In each pole of a 1250 A switch, four loose pieces connect the upper fixed contact to the lower one. Each carries 312 A, and 13.75 kA at the peak of a fault.

The fixed contacts' tips are 54 mm apart. The piece lies flat across both and is slid 24 mm sideways to open. On the way it runs down a ramp of slope 0.23, and it must climb the same ramp to close.

A plastic carrier moves it, by a slot 12.9 mm wide with a round well of 16 mm at mid-length. These are the sizes at their mouths; draft narrows them to 12.2 and 15.3 mm at the floor, where the piece lies. Off the ramp the piece sinks onto this floor, 0.5 mm past the fixed contact's face, or 0.8 mm for the two pieces that take the arc. In the well a spring of 15 mm outside diameter presses on its back with 168 N. From the fixed contact's face to the spring's far seat there is 18.5 mm, of which the spring needs 10.6. The chamber is 88 mm long.

Contacts run in grease, in air of 50 °C and more, for 5,000 changeovers. Quantity: 48,000 a year.

At 48,000 a year this is a press part: a blank from 7.94 mm copper strip, then grooved, bevelled and silvered. That thickness is what the spring leaves.

It is 70 mm long, so each end overlaps its fixed contact by 8 mm and carries half the spring force, 84 N. The body is 12 mm wide. Less bevels and groove it has 90 mm²: 312 / 90 = 3.5 A/mm².

At mid-length it swells to a 15 mm round. This sits in the carrier's well and locates the piece lengthwise, and it gives the spring's whole end coil a seat.

The contact face is bevelled along both edges, 4 mm wide and 1.2 mm deep. That slope of 0.3 is steeper than the ramp's 0.23, so the middle land does the touching and the edge cannot catch when closing. A groove 0.7 mm deep holds grease and parts the 4 mm land into two rails, which share the current.

CAD program (build123d, mm):

```python
"""Bridge. Its belly locates it in the carrier. A groove holds grease and parts the land into two rails, which share a fault's current."""

from collections import namedtuple
from build123d import *

def sizes(**named):
    """The sizes of one feature, by name."""
    return namedtuple("Sizes", named)(**named)


COPPER = 7.94  # 5/16 in strip
BRIDGE_WIDTH = 12
BRIDGE_LENGTH = 70
BRIDGE_BELLY = 15
BRIDGE_BEVEL, BRIDGE_GROOVE = sizes(run=4, rise=1.2), 0.7
SIDES = (1, -1)


def outline(points, mode=Mode.ADD):
    """A polygon, whichever way its corners run."""
    area = sum(a[0] * b[1] - b[0] * a[1] for a, b in zip(points, points[1:] + points[:1]))
    Polygon(*(points if area > 0 else points[::-1]), align=None, mode=mode)


run, rise = BRIDGE_BEVEL
land = BRIDGE_WIDTH / 2 - run
with BuildPart() as part:
    with BuildSketch():
        RectangleRounded(BRIDGE_WIDTH, BRIDGE_LENGTH, COPPER / 2)
        Circle(BRIDGE_BELLY / 2)
    extrude(amount=COPPER)
    with BuildSketch(Plane.XZ):
        for s in SIDES:
            outline([(s * land, 0), (s * (land + 2 * run), 0), (s * (land + 2 * run), 2 * rise)])
        outline([(-BRIDGE_GROOVE, 0), (BRIDGE_GROOVE, 0), (0, BRIDGE_GROOVE)])
    extrude(amount=BRIDGE_LENGTH, both=True, mode=Mode.SUBTRACT)

result = part.part
```
